- This is the left half of a cover that hides a robot's foot and plugs. It meets a right half at x = 0.
- Datum: turning axis, on top of the floor plate; y to the rear.
- Inside: a foot 640 mm square, a fixed round drum about 605 mm across, and plugs that reach y = 414.
- Above: a turning body 625 mm across, 190 mm up. Its pointer, at the front, comes down to 178 mm.
- Three leads of up to 24 mm leave at the rear near x = 0, 60 mm up.
- Fixing: two upright bracket faces at x = −463, each with an M6 thread, at y = −330 and 410, 30 mm up.
- The floor plate ends at x = −620, y = −720 and 600.
- It must go on and off while the robot stands. No load but knocks; 400 a year.

The turning body is wider than the drum beneath it, so a closed cover couldn't pass over it. A half slides in from the side.

It is 2 mm DC01, laser-cut, folded and powder-coated. The flat top lies 175 mm up, 3 mm under the pointer, and its half-round cut-out of 614 mm leaves about 4.7 mm to the drum. On three sides the sheet folds down 39° and then a further 51° into an upright wall that stands on the plate. The slopes stiffen the top without welded ribs.

Corners are mitred and stay open as narrow seams, which saves welding. The rear wall is at y = 560, so the leads have about 144 mm to bend behind the plugs. A notch 75 wide and 105 high at the seam lets them out.

Two 6.6 mm holes take the bracket screws. Laser-cut edges need deburring before coating.

CAD program (CadQuery, mm):

```python
"""Plinth left. Here z is measured from the floor, 30 below the top of the floor plate."""

import math
import cadquery as cq

PLATE_T = 30  # the robot stands on the floor plate
CLEAR = {6: 6.6}


class PLINTH:
    half, front, rear, top = 465, 480, 560, 205
    run, drop, t, r = 55, 45, 2, 2
    hole = 614
    seam, corner = 0.5, 0.3  # the corners are open seams
    notch = (75, 105)


class BRACKET:
    hole = 30
    y = (-330, 410)


def tan(a):
    return math.tan(math.radians(a))


PLINTH_SLOPE = math.degrees(math.atan2(PLINTH.drop, PLINTH.run))
PLINTH_SET = [(PLINTH.r + PLINTH.t) * tan(a / 2) for a in (PLINTH_SLOPE, 90 - PLINTH_SLOPE)]  # what each bend takes off its two sides
PLINTH_BAND = math.hypot(PLINTH.run, PLINTH.drop) - sum(PLINTH_SET)
PLINTH_WALL = PLINTH.top - PLINTH.drop - PLATE_T - PLINTH_SET[1]
PLINTH_IN = PLINTH.run + PLINTH_SET[0]  # from a wall to where the flat top ends
PLINTH_SPREAD = PLINTH_IN - PLINTH.t - PLINTH_SET[1] - PLINTH.corner  # how much wider a wall is than the top, at a mitred corner
PLINTH_TOP = (PLINTH.seam, PLINTH.half - PLINTH_IN, PLINTH_IN - PLINTH.front, PLINTH.rear - PLINTH_IN)


def plinth_sides():
    """Front, side and rear of the right half: where its edge starts, the way along it, its length, and which ends are mitred."""
    x0, x1, y0, y1 = PLINTH_TOP
    return [
        ((x0, y0), (1, 0, 0), x1 - x0, (0, 1)),
        ((x1, y0), (0, 1, 0), y1 - y0, (1, 1)),
        ((x1, y1), (-1, 0, 0), x1 - x0, (1, 0)),
    ]


def plinth_side_runs(length, mitres):
    """From and to along the edge: of the upper bend, and of the lower bend with the wall."""
    return (
        (mitres[0] * PLINTH.seam, length - mitres[1] * PLINTH.seam),
        (-mitres[0] * PLINTH_SPREAD, length + mitres[1] * PLINTH_SPREAD),
    )


def plinth_wall_outline(side, low, high):
    """A wall as (along its edge, down from its bend); the rear one has the notch for the leads."""
    w, h = PLINTH.notch
    if side == 2:
        notch = [(high, PLINTH_WALL - h), (high - w, PLINTH_WALL - h), (high - w, PLINTH_WALL)]
    else:
        notch = [(high, PLINTH_WALL)]
    return [(low, 0), (high, 0), *notch, (low, PLINTH_WALL)]


def make_plinth_right():
    x0, x1, y0, y1 = PLINTH_TOP
    half = (
        cq.Workplane("XY", origin=(x0, y0, PLINTH.top - PLINTH.t))
        .box(x1 - x0, y1 - y0, PLINTH.t, centered=False)
        .cut(cq.Workplane("XY").circle(PLINTH.hole / 2).extrude(PLINTH.top))
    )
    for side, (start, along, length, mitres) in enumerate(plinth_sides()):
        upper, lower = plinth_side_runs(length, mitres)
        # inner face: x along the edge, y outward
        sheet = cq.Location(cq.Plane(origin=(*start, PLINTH.top - PLINTH.t), xDir=along, normal=(0, 0, -1)))
        band = [(upper[0], 0), (upper[1], 0), (lower[1], PLINTH_BAND), (lower[0], PLINTH_BAND)]
        wall = plinth_wall_outline(side, *lower)
        for angle, (low, high), panel in ((PLINTH_SLOPE, upper, band), (90 - PLINTH_SLOPE, lower, wall)):
            bend = (
                cq.Workplane("XZ")
                .polyline([(low, -PLINTH.t), (high, -PLINTH.t), (high, 0), (low, 0)])
                .close()
                .revolve(angle, (0, PLINTH.r, 0), (1, PLINTH.r, 0))
            )
            half = half.union(bend.val().moved(sheet))
            sheet = (
                sheet
                * cq.Location((0, 0, PLINTH.r))
                * cq.Location((0, 0, 0), (1, 0, 0), angle)
                * cq.Location((0, 0, -PLINTH.r))
            )
            half = half.union(cq.Workplane(cq.Plane(sheet)).polyline(panel).close().extrude(-PLINTH.t))
            sheet = sheet * cq.Location((0, PLINTH_BAND, 0))
    holes = (
        cq.Workplane("YZ", origin=(PLINTH.half, 0, 0))
        .pushPoints([(y, PLATE_T + BRACKET.hole) for y in BRACKET.y])
        .circle(CLEAR[6] / 2)
        .extrude(2 * PLINTH.t, both=True)
    )
    return half.cut(holes)


result = make_plinth_right().mirror("YZ")
```
